Inside the arm latch of a folding multicopter, a coil spring pushes a cross pin away from a wall. The rod keeps the spring straight and ends the pin's stroke.

Take the pin's flat seat as datum. There the rod enters an M3 thread 4.2 mm deep. The wall's near face is 23.7 mm behind the seat when the latch is locked; the wall is 3 mm thick, with a 4.2 mm hole. The spring is 4.8 mm inside. Behind the wall come a soft washer with a 4 mm bore, 4 mm thick, and an M4 lock nut 5 mm high, which is set by hand at assembly while the rod is kept from turning.

Rod and pin move 12 mm back through the wall. When they are let go, the washer stops them with about 220 N. Dusty, greased; 3,000 needed yearly.

Drawn brass rod of 4 mm already suits the 4.2 mm hole, the spring and an M4 thread, so the shank needs no turning. Only the ends are worked.

In front, an M3 stud 4.2 mm long screws in until the shoulder seats. A relief of 2.3 mm diameter behind the thread lets it seat fully. This neck is the weakest place: 220 N / 4.15 mm² = 53 MPa, which brass stands easily.

Wall, washer and nut need 23.7 + 3 + 4 + 5 = 35.7 mm. I make the shank 39 mm, so 3.3 mm stands out behind the nut, with a 1 mm slot across the end for a screwdriver to hold the rod by. The M4 thread covers the last 10 mm. It begins 2.3 mm behind the wall, and the rod moves back from there, but for the little that the washer gives, so the hole always runs on plain rod and the thread doesn't file it.

The model, in CadQuery:

```python
"""Guide rod. Screwed into the latch pin up to its shoulder; it keeps the spring straight and carries the stop nut"""

import cadquery as cq

THREAD_BREAK = 0.45
ROD_D = 4
ROD_L = 39
ROD_SLOT = (1, 1.2)
STUD_D, STUD_L, STUD_RELIEF = 3, 4.2, (2.3, 1.2)

rod = (
    cq.Workplane("XY")
    .circle(ROD_D / 2)
    .extrude(ROD_L)
    .faces("<Z")
    .workplane()
    .circle(STUD_D / 2)
    .extrude(STUD_L)
    .faces("<Z or >Z")
    .edges()
    .chamfer(THREAD_BREAK)
)

relief = (
    cq.Workplane("XY")
    .circle(ROD_D / 2)
    .circle(STUD_RELIEF[0] / 2)
    .extrude(-STUD_RELIEF[1])
)
slot = (
    cq.Workplane("XY", origin=(0, 0, ROD_L))
    .rect(2 * ROD_D, ROD_SLOT[0])
    .extrude(-ROD_SLOT[1])
)

result = rod.cut(relief).cut(slot)
```
